Nine of these hold the two decks of a small quadcopter apart and make them work as one frame.

- The decks' inner faces are 36 mm apart.
- Each deck is 2 mm thick, with a 3.3 mm hole on the spacer's axis. An M3 × 8 button-head screw comes through from each side.
- In a hard landing, the spacers beside the legs see a bending moment of about 2 N m, by estimate.
- Every gram counts, as all nine fly.
- Outdoor use in dry weather.
- Quantity: 1,350 a year.

An M3 × 8 screw through a 2 mm deck leaves 6 mm in the spacer, so each end is tapped 7 mm deep in a hole drilled to 9 mm. The body is 5 mm in diameter, which leaves 1 mm of wall round the thread.

Two grooves, 1.3 mm wide and 4 mm across at the bottom, start 10.5 and 13 mm from one end. They lie past the drilled hole, so the section there is solid. It is still the weakest: 2,000 N mm / 6.28 mm³ = 320 MPa. 6061 yields at about 275 MPa, so the spacer is 7075-T6, at about 500.

It is turned from bar and left bright. The ends are faced square to a length of 36 mm, because they set the gap between the decks.

CAD program (CadQuery, mm):

```python
"""Frame spacer."""

import cadquery as cq

PLATE_GAP = 36
SPACER_D, SPACER_TAP, SPACER_DRILL = 5, 7, 9
SPACER_GROOVES, SPACER_GROOVE_W, SPACER_GROOVE_D = (10.5, 13), 1.3, 4

spacer = cq.Workplane("XY").circle(SPACER_D / 2).extrude(PLATE_GAP)

for z in SPACER_GROOVES:
    groove = (
        cq.Workplane("XY", origin=(0, 0, z))
        .circle(SPACER_D / 2)
        .circle(SPACER_GROOVE_D / 2)
        .extrude(SPACER_GROOVE_W)
    )
    spacer = spacer.cut(groove)

for end in (">Z", "<Z"):
    spacer = spacer.faces(end).workplane().hole(2.5, SPACER_DRILL)
    spacer = spacer.faces(end).workplane().hole(3, SPACER_TAP)

result = spacer
```
